- Holds the bracket of a small air cylinder that raises a locating pin in a welding fixture.
- Datum: the fixture plate's top, middle of this part's foot.
- Plate: two M6 screws from below, at ±6.5 mm in the direction of the pin.
- Pin axis: 41 mm to the left. The bracket's end face lies 12.5 mm to the left, is 36 mm wide and spans 132 to 156 mm up. It has two M5 threads at 138 and 150 mm.
- Another post's face stands 17.5 mm to the right.
- The work lies 229 mm up.
- Load: 440 N along the pin's axis, up or down.
- Spatter. One per machine, 20 a year.

The cylinder's force acts 41 mm off the post's middle and bends it with 18 N m. I turn the long side of a 25 x 20 mm section that way. The stress is about 10 MPa at the foot, with its two threaded holes, and about 14 MPa at the lower bracket screw's sunk hole, the weakest section. Both are small for 6061-T6. An upward pull, 53.5 mm from the foot's far edge, puts 440 x 53.5 / 19 = 1.2 kN on the nearer screw.

Flat bar of 6061-T6 is therefore enough, sawn, milled to 196 mm and anodised. This leaves 33 mm below the work. The M6 threads go 15 mm into the foot.

The bracket's screws come from the right and pass through the full 25 mm. Only 5 mm is free on that side, just the height of an M5 head, so both heads are sunk 6 mm deep. Post and bracket must be joined before they go onto the plate.

The part in FreeCAD (millimetres):

```python
"""Pin post."""

import FreeCAD as App
import Part
from FreeCAD import Vector

UP = Vector(0, 0, 1)
LEFT = Vector(-1, 0, 0)


def pm(half, middle=0):
    """The two values that lie half to each side of the middle."""
    return (middle - half, middle + half)


PITCH = {3: 0.5, 4: 0.7, 5: 0.8, 6: 1, 8: 1.25, 10: 1.5, 12: 1.75, 16: 2, 20: 1.5}
TAP_DRILL = {3: 2.5, 4: 3.3, 5: 4.2, 6: 5, 8: 6.8, 10: 8.5, 12: 10.2, 16: 14, 20: 18.5}
CLEAR = {3: 3.4, 4: 4.5, 5: 5.5, 6: 6.6, 8: 9, 10: 11, 12: 13.5, 16: 17.5}
SINK_D = {4: 8.5, 5: 9.5, 6: 11, 8: 14, 10: 17.5, 12: 20}
STEM_W = 25
STEM_T = 20
STEM_SCREWS = pm(6.5)
PIN_POST_H = 196
PIN_BRACKET_Z = 132
PIN_BRACKET_SCREWS = (6, 18)


def drill(shape, points, way, d, depth):
    for p in points:
        shape = shape.cut(Part.makeCylinder(d / 2, depth, p, way))
    return shape


def tap(shape, points, way, size, depth):
    """A blind thread, drilled three pitches deeper."""
    shape = drill(shape, points, way, size, depth)
    return drill(shape, points, way, TAP_DRILL[size], depth + 3 * PITCH[size])


def sink(shape, points, way, size, through, depth=None):
    """A clearance hole, counterbored for a cap screw's head."""
    shape = drill(shape, points, way, CLEAR[size], through)
    return drill(shape, points, way, SINK_D[size], depth or size + 1)


def stem(height):
    post = Part.makeBox(STEM_W, STEM_T, height, Vector(-STEM_W / 2, -STEM_T / 2, 0))
    return tap(post, [Vector(x, 0, 0) for x in STEM_SCREWS], UP, 6, 15)


post = stem(PIN_POST_H)
post = sink(post, [Vector(STEM_W / 2, 0, PIN_BRACKET_Z + z) for z in PIN_BRACKET_SCREWS], LEFT, 5, STEM_W)

result = post
Part.show(result)
```
